A survey boat carries a soft-sided 4.7 kg battery, 88.5 wide, 216 long and 120 high, on each side of its sonar well, and one cradle design must serve both sides, turned half round; 120 a year. Measured from the cradle's centre on top of its 32 mm wide support, M6 threads lie 246 apart lengthwise, and two 25 mm straps pass underneath at ±55, in grooves 30 wide and 3 deep across the support, and over the battery. Leads of up to 6 mm must run lengthwise past the battery on the inboard side, over bosses 20 across whose centres are 86 inboard and whose tops are 72 high, and stay clear of the battery as it leaves, 100 up and then 35 inboard.

A soft pack wants wide, padded faces. The cradle is a channel of 3 mm 5052 sheet, 94 wide inside with walls 60 high. With 3 mm sponge on each wall, 88 is left, so the pack is held with a slight squeeze. Two stops at each end, 221.5 apart, do the same lengthwise. Between the stops an ear runs out to each screw, clear of the pack.

The leads get a shelf, 22 x 300, on two posts that rise from the inboard wall. Its underside at 75 clears the bosses by 3. Its near edge is 86 from the centre, and the pack's edge reaches only 79 when it moves inboard.

Everything is symmetrical end to end, so turning it half round puts the shelf inboard on the other side. One laser-cut blank makes it all.

The model, in build123d:

```python
"""Battery cradle. The pack lies between two stops at each end; the ears are screwed down flat on the support.

Two posts on its inboard wall carry a shelf over the well's roof, on which the leads run lengthwise, clear of the pack's way out.
Inboard is -x. SHELF_X and THRUSTER_X are the shelf's and the cradle's distances from the boat's middle."""

from build123d import *

SIDES = (1, -1)
M6_CLEAR = 6.6
THRUSTER_X = 190
CORNER_R = 6
TRAY_T = 3
TRAY_R = 4
CRADLE_W, CRADLE_L, CRADLE_H = 100, 204, 60
CRADLE_EARS = (42, 266)
CRADLE_PITCH = 246
STOP_L = 227.5
STOP_H = 28
SHELF_X = 93
SHELF_W = 22
SHELF_L = 300
SHELF_H = 78
SHELF_POST = 28


def strip(points, thickness, radius):
    """The section of bent sheet along a middle line."""
    with BuildSketch() as section:
        with BuildLine():
            FilletPolyline(*points, radius=radius + thickness / 2)
        trace(line_width=thickness)
    return section.sketch


def channel(left, right, height, thickness, radius):
    """The section of a channel that stands on its web, by its outside sizes."""
    a, b, web = left + thickness / 2, right - thickness / 2, thickness / 2
    return strip([(a, height), (a, web), (b, web), (b, height)], thickness, radius)


STOP_X = (CRADLE_EARS[0] / 2 + TRAY_T, CRADLE_W / 2 - TRAY_T - TRAY_R)

wall, top, middle = (TRAY_T - CRADLE_W) / 2, SHELF_H - TRAY_T / 2, SHELF_X - THRUSTER_X
with BuildPart() as cradle:
    with BuildSketch(Plane.XZ):
        add(channel(-CRADLE_W / 2, CRADLE_W / 2, CRADLE_H, TRAY_T, TRAY_R))
    extrude(amount=CRADLE_L / 2, both=True)
    fillet(cradle.edges().filter_by(Axis.X).group_by(Axis.Z)[-1].group_by(Axis.X)[-1], CORNER_R)
    with BuildSketch(*[Plane.XZ.offset(e * (CRADLE_L - SHELF_POST) / 2) for e in SIDES]):
        add(strip([(wall, CRADLE_H), (wall, top), (middle, top)], TRAY_T, TRAY_R))
    extrude(amount=SHELF_POST / 2, both=True)
    with BuildSketch(Plane((middle, 0, SHELF_H))):
        RectangleRounded(SHELF_W, SHELF_L, CORNER_R)
    extrude(amount=-TRAY_T)
    with BuildSketch(*[Plane.YZ.offset(s * sum(STOP_X) / 2) for s in SIDES]):
        add(channel(-STOP_L / 2, STOP_L / 2, STOP_H, TRAY_T, TRAY_R))
    extrude(amount=(STOP_X[1] - STOP_X[0]) / 2, both=True)
    fillet(cradle.edges().filter_by(Axis.Y).filter_by_position(Axis.Z, STOP_H - 0.1, STOP_H + 0.1), CORNER_R)
    with BuildSketch():
        RectangleRounded(*CRADLE_EARS, CORNER_R)
        with GridLocations(0, CRADLE_PITCH, 1, 2):
            Circle(M6_CLEAR / 2, mode=Mode.SUBTRACT)
    extrude(amount=TRAY_T)

result = cradle.part
```
